- Leads two camera cables, 11 mm each, from a robot's forearm to the camera head, clear of the turning joint between them.
- Datum: centre of the tool flange's face; z down along the head's turning axis, y to the side.
- It mounts on the upper face of a plate at z 100, with two M5 threads, 10 mm deep, at y 94 and 30 mm apart.
- A round adapter, 100 mm in diameter, stands on the axis between flange and plate.
- The wrist between forearm and flange also bends, from straight to 120° one way and 105° the other, about an axis 110 mm above the flange. The forearm's surface lies 68 mm from its middle line at that axis, and 82 mm from it 230 mm further back.
- The cables must cross z 14 at y 184, running parallel to the axis, and must not rub on a hard edge. A slit rubber grommet for a 34 mm hole in 4 mm sheet is available.
- Pull from the cables: up to 50 N in any direction while the head turns ±140°.
- Ten a year.

The eye has to stand 86 mm above the mounting face and 90 mm outside the screws, so I bend a Z from one strip: foot, riser, arm. Laser cutting and two bends suit ten a year. 5052-H32 takes the 5 mm inside radius without cracking.

The grommet asks for 4 mm sheet. A strip 50 mm wide leaves 8 mm on each side of the 34 mm hole. In its worst direction a 50 N pull at the eye has a lever of 123 mm to the screws, or 6.2 N m. Their two 5.5 mm holes leave a section modulus of 39 × 4² / 6 = 104 mm³, so the stress is 59 MPa, which is low for this alloy.

The foot starts at y 66, 16 mm clear of the adapter. The riser stands at y 112, far enough out for the screw heads to sit on flat metal before the bend. The arm runs on to y 214, 13 mm past the hole. Edges are tumbled.

The arm does not clear the forearm over the wrist's whole bend. With the eye turned toward the forearm, the arm's end, 214 mm out and 122 mm beyond the bending axis, strikes it at about 100°. At 90° it clears by 122 − 81 = 41 mm, but there the cables leave the eye straight at the forearm, and an 11 mm cable that moves needs a bend radius of about 10 × 11 = 110 mm. No other shape of guide cures this, because the eye's place is given: at 120° its middle would lie 124 × sin 120° + 184 × cos 120° = 15 mm from the forearm's middle line, inside the forearm. So I ask the programmer of the robot's controller to hold the bend to 70° either way whenever the eye is within 80° of facing the forearm. The eye then stands 124 × sin 70° + 184 × cos 70° = 179 mm from the forearm's middle line, or 103 mm off its surface, and the cables need 110 × (1 − cos 70°) + 5.5 = 78 mm to turn along it. With the eye turned elsewhere the wrist keeps its full bend, but the robot loses the shots that need more than 70° with the eye toward the forearm. The guide must not go on the robot before this limit is set.

The model, in CadQuery, covers only the guide:

```python
"""Cable guide."""

import cadquery as cq

CLEARANCE = {5: 5.5}

ADAPTER_H = 100
# Bent sheet: the middle line (x, z) of its section, thickness, inside radius, and its length along y.
GUIDE_PATH = [(66, ADAPTER_H - 2), (112, ADAPTER_H - 2), (112, 14), (214, 14)]  # its x is the head's y
GUIDE_T, GUIDE_R, GUIDE_LENGTH = 4, 5, 50
GUIDE_SCREWS, GUIDE_EYE = [(-15, 94), (15, 94)], (184, 34)  # the controller must hold the wrist's bend to 70 degrees while the eye faces the forearm


def make_cable_guide():
    (x0, z_top), (x_web, _), (_, z_low), (x1, _) = GUIDE_PATH
    h = GUIDE_T / 2

    # Bent sheet, centred on y = 0
    guide = (
        cq.Workplane("XZ")
        .polyline([
            (x0, z_top + h),
            (x_web + h, z_top + h),
            (x_web + h, z_low + h),
            (x1, z_low + h),
            (x1, z_low - h),
            (x_web - h, z_low - h),
            (x_web - h, z_top - h),
            (x0, z_top - h),
        ])
        .close()
        .extrude(GUIDE_LENGTH / 2, both=True)
    )
    for x, z, r in [
        (x_web - h, z_top - h, GUIDE_R),
        (x_web + h, z_top + h, GUIDE_R + GUIDE_T),
        (x_web + h, z_low + h, GUIDE_R),
        (x_web - h, z_low - h, GUIDE_R + GUIDE_T),
    ]:
        guide = guide.edges(cq.selectors.NearestToPointSelector((x, 0, z))).fillet(r)

    # Screw holes in the upper flange, cable eye in the lower one
    return (
        guide
        .copyWorkplane(cq.Workplane("XY", origin=(0, 0, ADAPTER_H)))
        .pushPoints([(y, x) for x, y in GUIDE_SCREWS])
        .hole(CLEARANCE[5], GUIDE_T)
        .copyWorkplane(cq.Workplane("XY", origin=(0, 0, 20)))
        .pushPoints([(GUIDE_EYE[0], 0)])
        .hole(GUIDE_EYE[1], 10)
    )


result = make_cable_guide()
```
